- Cover for the box that holds a robot's motors and electrics; taken off for greasing and brake release.
- The box's rim is 620 x 660 mm over its outsides, in 2 mm sheet. Datum: rim centre and rim height.
- Four M6 threads lie level with the rim, at 200 mm to each side and 306 mm to front and back.
- 1.6 mm washers lie on them. A foam frame, 2.5 mm thick and 38 mm wide, seals on the rim.
- Brackets outside the box end 38 mm below the rim.
- A moving part inside comes to 9 mm below the rim, and up to 1.4 mm above it in a crash.
- Wash water splashes up and runs off the roof: IP54.
- Needed: 80 a year.

Water must not reach the foam with any force, so the cover is a shallow tray turned upside down. Its skirt hangs 18 mm below the rim and stays well clear of the brackets. A flat sheet would leave the foam's edge open to the spray.

The tray is 630 x 670 x 22 mm in 2 mm stainless. That leaves 3 mm between skirt and box on each side, enough for a welded box that isn't quite square. It is laser-cut and folded on four sides, and the corners are welded and ground.

Four 6.6 mm holes take the screws. The washers stop the lid 1.6 mm above the rim. A flat lid would clear the moving part by 0.2 mm, but a 2 mm sheet of this size sags about 0.5 mm there under its own weight. In a crash the part can therefore touch the lid and lift it some 0.3 mm, with less than 30 N, which harms neither. The foam is always squeezed by (2.5 - 1.6) / 2.5 = 36 %, however hard the screws are tightened.

CAD program (CadQuery, mm):

```python
"""Head lid, drawn upside down: z = 0 is the top of the fitted lid, 3.6 mm above the rim."""

import cadquery as cq

TAB_HOLE = 22
HEAD_W = 620
HEAD_D = 660
HEAD_T = 2
LID_H, LID_GAP = 22, 1
SIDES = (-1, 1)
CLEAR = {3: 3.4, 4: 4.5, 5: 5.5, 6: 6.6, 8: 9, 10: 11, 12: 13.5}  # ISO 273 medium


def fold_section(across, h, t, plane):
    """The section of a strip that is folded up at both ends; the inner radius is t."""
    a, bend = across / 2, 2 * t
    return (
        cq.Workplane(plane)
        .moveTo(-a, h)
        .lineTo(-a, bend)
        .tangentArcPoint((bend, -bend))
        .lineTo(a - bend, 0)
        .tangentArcPoint((bend, bend))
        .lineTo(a, h)
        .lineTo(a - t, h)
        .lineTo(a - t, bend)
        .tangentArcPoint((-t, -t))
        .lineTo(-a + bend, t)
        .tangentArcPoint((-t, t))
        .lineTo(-a + t, h)
        .close()
    )


def fold_tray(w, d, h, t):
    """An open tray on z = 0. The flanges reach into the corners, which are welded and ground."""
    bend, gap = 2 * t, 0.3
    tray = cq.Workplane("XY")
    for across, along, plane, reach in ((w, d, "XZ", t + gap), (d, w, "YZ", t)):
        strip = fold_section(across, h, t, plane).extrude(along / 2 - bend, both=True)
        flanges = (
            cq.Workplane(plane)
            .pushPoints([(side * (across - t) / 2, (bend + t + h) / 2) for side in SIDES])
            .rect(t, h - bend - t)
            .extrude(along / 2 - reach, both=True)
        )
        tray = tray.add(strip) if not tray.solids().vals() else tray.union(strip)
        tray = tray.union(flanges)
    return tray


LID_SCREWS = [(x, s * (HEAD_D / 2 - HEAD_T - TAB_HOLE)) for x in (-200, 200) for s in SIDES]
LID_W, LID_D = HEAD_W + 2 * (2 * HEAD_T + LID_GAP), HEAD_D + 2 * (2 * HEAD_T + LID_GAP)

lid_holes = cq.Workplane("XY").pushPoints(LID_SCREWS).circle(CLEAR[6] / 2).extrude(HEAD_T)

result = fold_tray(LID_W, LID_D, LID_H, HEAD_T).cut(lid_holes)
```
